- A solid state relay switches the heating coil of a bench furnace and loses about 9 W, an estimate still to be measured. This part carries the relay on the housing's rear wall and passes its heat to the air.
- Datum: the centre of the mounting place, on the wall's inner face.
- Wall: 1.2 mm steel, with two 4.5 mm holes 35 mm left and right of the datum. Screws enter from outside.
- Relay: base 45 mm wide and 58 mm high, with two M4 screws 23.8 mm above and below the datum. It needs a flat seat facing into the housing.
- Air rises from slots in the floor, without a fan. The workshop is dusty.
- Room from the datum: 58 mm to the side wall, 46 mm up and 50 mm down.
- 3,000 are needed a year.

With no fan, the 9 W must leave by rising air, so the fins stand upright and the section is the same all along. That suits an extrusion in aluminium 6063-T6, sawn to 70 mm, then drilled and tapped.

- The relay's seat is a base 56 mm wide and 6 mm thick, larger than the relay on every side.
- Six 3 mm fins run from the base to the wall and form five upright channels, 7.6 mm wide and 22 mm deep. Their inner faces give 10 × 22 × 70 = 15,400 mm², against 3,920 mm² for the seat alone. The relay's temperature is still to be tested.
- An even number of fins leaves a channel on the centre line. The relay's M4 holes break into it and miss every fin.
- Two feet, 14 mm wide and 6 mm thick, stand outside the fins against the wall. Their M4 threads take the screws from outside, so no nuts are needed.

The model, in FreeCAD:

```python
"""Heat sink, laid on its wall side: from the datum, Y points up the wall and Z into the housing."""

import FreeCAD as App
import Part
from FreeCAD import Vector

SINK_W = 56
SINK_H = 28
SINK_L = 70
SINK_BASE, SINK_FOOT, FIN, FINS = 6, 14, 3, 6
SINK_SCREWS = [(i * (SINK_W + SINK_FOOT) / 2, 0) for i in (-1, 1)]
RELAY_SCREWS = [(0, -23.8), (0, 23.8)]

# Outside of the section, from the left foot over the top to the right foot
section = [
    (-SINK_W / 2 - SINK_FOOT, 0),
    (-SINK_W / 2 - SINK_FOOT, SINK_BASE),
    (-SINK_W / 2, SINK_BASE),
    (-SINK_W / 2, SINK_H),
    (SINK_W / 2, SINK_H),
    (SINK_W / 2, SINK_BASE),
    (SINK_W / 2 + SINK_FOOT, SINK_BASE),
    (SINK_W / 2 + SINK_FOOT, 0),
]
# Gaps between the fins, from right to left
pitch = (SINK_W - FIN) / (FINS - 1)
for i in reversed(range(FINS - 1)):
    left = -SINK_W / 2 + FIN + i * pitch
    right = left + pitch - FIN
    section += [
        (right, 0),
        (right, SINK_H - SINK_BASE),
        (left, SINK_H - SINK_BASE),
        (left, 0),
    ]

points = [Vector(x, -SINK_L / 2, z) for x, z in section]
face = Part.Face(Part.makePolygon(points + points[:1]))
sink = face.extrude(Vector(0, SINK_L, 0))

# Round all the lengthwise edges
sink = sink.makeFillet(1, [e for e in sink.Edges if e.BoundBox.YLength > SINK_L / 2])

holes = [
    Part.makeCylinder(4 / 2, SINK_H + 2, Vector(x, y, -1))
    for x, y in SINK_SCREWS + RELAY_SCREWS
]
sink = sink.cut(holes)

result = sink
Part.show(result)
```
